The base is the floor of a 235 kg storage heater's chassis. Positions are from the floor, the cabinet's centreline and its front face.

- Four feet, 12 mm high, carry it from below at 539 and 327 mm left of centre and 213 and 440 mm right. The worst takes 1 kN.
- Upright sheet walls stand on it above the feet, and a cross wall 162 mm back. They need a flat upper face.
- The side panels' inner faces are 582.4 mm either side of centre. Each has a 5 mm hole 23 mm up and 60 mm back.
- The back panel's inner face is 253.4 mm back, with 5 mm holes 23 mm up, 430 mm left and 300 mm right.
- A grille ends 10 mm back and 9 mm above the floor. The gap below it should look closed without touching an uneven floor.
- Dry indoor air; 20,000 a year.

The walls stand over the feet, so the weight goes almost straight down and the base needs little bending strength of its own. One sheet of 1.5 mm galvanised DX51D is enough, pierced and blanked from coil and folded. Its flat is the floor for the spot-welded walls.

The rear edge and both ends turn up 18 mm and lie against the back and side panels. There they take 3.2 mm pilot holes for 4.2 mm tapping screws, which hold in 1.5 mm sheet without nuts. The front edge turns down instead and stops 3 mm above the floor, which shuts the view under the cabinet and stiffens the long edge. The corners between folds stay open, so nothing has to be drawn or welded there.

The model, in CadQuery:

```python
"""Base."""

import cadquery as cq

WIDTH = 1170
DEPTH = 255
SKIN, FRAME = 0.8, 1.5  # sheet of case and chassis; each is bent round its own thickness
FRAME_RELIEF = 3 * FRAME
LAP = 18
RETURN_PLAY = 1
SIDE_X = WIDTH / 2 - SKIN - RETURN_PLAY
INNER_X = SIDE_X - SKIN
BACK_Y, REAR_Y = DEPTH - SKIN, DEPTH - 2 * SKIN  # faces of the back panel
BRICK_W = 166
PANEL_BOARD = 30
FACE_GAP = 2
LINING_W = BRICK_W + 2 * FACE_GAP
CORE_Y = REAR_Y - PANEL_BOARD - LINING_W / 2
FRONT_Y = CORE_Y - LINING_W / 2 - PANEL_BOARD
FOOT_H, PLINTH_Y = 12, 10
PILOT = 3.2

BACK_SCREWS = [(x, FOOT_H + 11) for x in (-430, 300)]
BASE_SCREWS = [(60, FOOT_H + 11)]

rim = FOOT_H + LAP
floor_z = FOOT_H + FRAME


def bend(y, z):
    """The long edge of the sheet at y, z."""
    return cq.selectors.NearestToPointSelector((0, y, z))


# Floor with the plinth lip turned down in front and the rear flange turned up
sheet = (
    cq.Workplane("YZ")
    .polyline([
        (PLINTH_Y, 3),
        (PLINTH_Y + FRAME, 3),
        (PLINTH_Y + FRAME, FOOT_H),
        (REAR_Y, FOOT_H),
        (REAR_Y, rim),
        (REAR_Y - FRAME, rim),
        (REAR_Y - FRAME, floor_z),
        (PLINTH_Y, floor_z),
    ])
    .close()
    .extrude(INNER_X - FRAME_RELIEF, both=True)
    .edges(bend(PLINTH_Y + FRAME, FOOT_H)).fillet(FRAME)
    .edges(bend(REAR_Y - FRAME, floor_z)).fillet(FRAME)
    .edges(bend(PLINTH_Y, floor_z)).fillet(2 * FRAME)
    .edges(bend(REAR_Y, FOOT_H)).fillet(2 * FRAME)
)

# Floor with the side flanges turned up
length = REAR_Y - FRAME_RELIEF - FRONT_Y
channel = (
    cq.Workplane("XY", origin=(0, FRONT_Y, FOOT_H))
    .box(2 * INNER_X, length, LAP, centered=(True, False, False))
    .edges("|Y and <Z").fillet(2 * FRAME)
)
hollow = (
    cq.Workplane("XY", origin=(0, FRONT_Y, floor_z))
    .box(2 * (INNER_X - FRAME), length, LAP, centered=(True, False, False))
    .edges("|Y and <Z").fillet(FRAME)
)

back_pilots = cq.Workplane("XZ", origin=(0, BACK_Y, 0)).pushPoints(BACK_SCREWS).circle(PILOT / 2).extrude(4)
side_pilots = cq.Workplane("YZ").pushPoints(BASE_SCREWS).circle(PILOT / 2).extrude(SIDE_X, both=True)

result = sheet.union(channel.cut(hollow)).cut(back_pilots).cut(side_pilots)
```
